Dust must not follow a sliding column tube down into its guides. The tube is 125 mm square with 5 mm corner radii, and moves 658 mm at about 0.2 m/s, dry and indoors. The seal lies round it on top of four corner guides, which reach 19.5 mm along each side from the tube's corners and leave 86 mm open between them, and is trapped from above by a cap 6 mm thick, whose opening clears the tube by 1 mm a side and which will be recessed to suit; the cap's M4 screws stand at the corners of a 135.6 mm square. It should wipe without adding noticeable drag or marking the black anodising. One column takes one, so 25 a year.

Felt suits a slow, dry slide: it holds dust, does not squeak and is gentle on anodising. A rubber lip would grip harder and need a mould.

The ring is laser cut from 3 mm sheet in one piece, so no joint opens at a corner. Extrusions vary by some tenths of a millimetre, and round a tube 0.5 mm undersize an opening of the nominal 125 mm would leave 0.25 mm a side for dust. The opening is therefore 124 mm square with 4.5 mm radii. That squeezes the felt by 0.5 mm a side, lightly enough to keep drag low, and by 0.25 mm on the undersize tube.

The ring is cut 4 mm wide, 132 mm over the outside. The cap's opening leaves 1 mm beside the tube, so 2.5 mm of the felt lies under the cap and cannot be dragged out upward. Downward only the corner guides would hold a loose ring, and along the 86 mm between them a sinking tube could pull it into the gap. The felt is therefore glued by its top face into the cap's recess with contact adhesive, before the cap goes on, and the glue is kept off the wiping edge. A worn felt has to be scraped out of the cap. At 3 mm thick it takes half the cap's depth and leaves 3 mm of metal above. The outer corners have a radius of 8.5 mm, so the width stays even and the felt keeps clear of the corner screws.

The model, in OpenSCAD:

```openscad
// Outer wiper.

$fn = 96;

SIDE = [150, 125, 100, 75, 50];
TUBE_R = 5;
WIPER_T = 3;
WIPER_W = 3.5;       // from the tube's face outward
WIPER_SQUEEZE = 0.5; // a side; the opening is so much smaller than the tube

eps = 0.01;

// A square block between these heights, its upright edges rounded.
module rounded_square(side, z, r) {
    translate([0, 0, z[0]])
        linear_extrude(z[1] - z[0])
            offset(r)
                square(side - 2 * r, center = true);
}

// Glued by its top face into the cap's recess; the wiping edge stays free of glue.
module wiper(k) {
    difference() {
        rounded_square(SIDE[k + 1] + 2 * WIPER_W, [0, WIPER_T], TUBE_R + WIPER_W);
        rounded_square(SIDE[k + 1] - 2 * WIPER_SQUEEZE, [-eps, WIPER_T + eps], TUBE_R - WIPER_SQUEEZE);
    }
}

wiper(0);
```
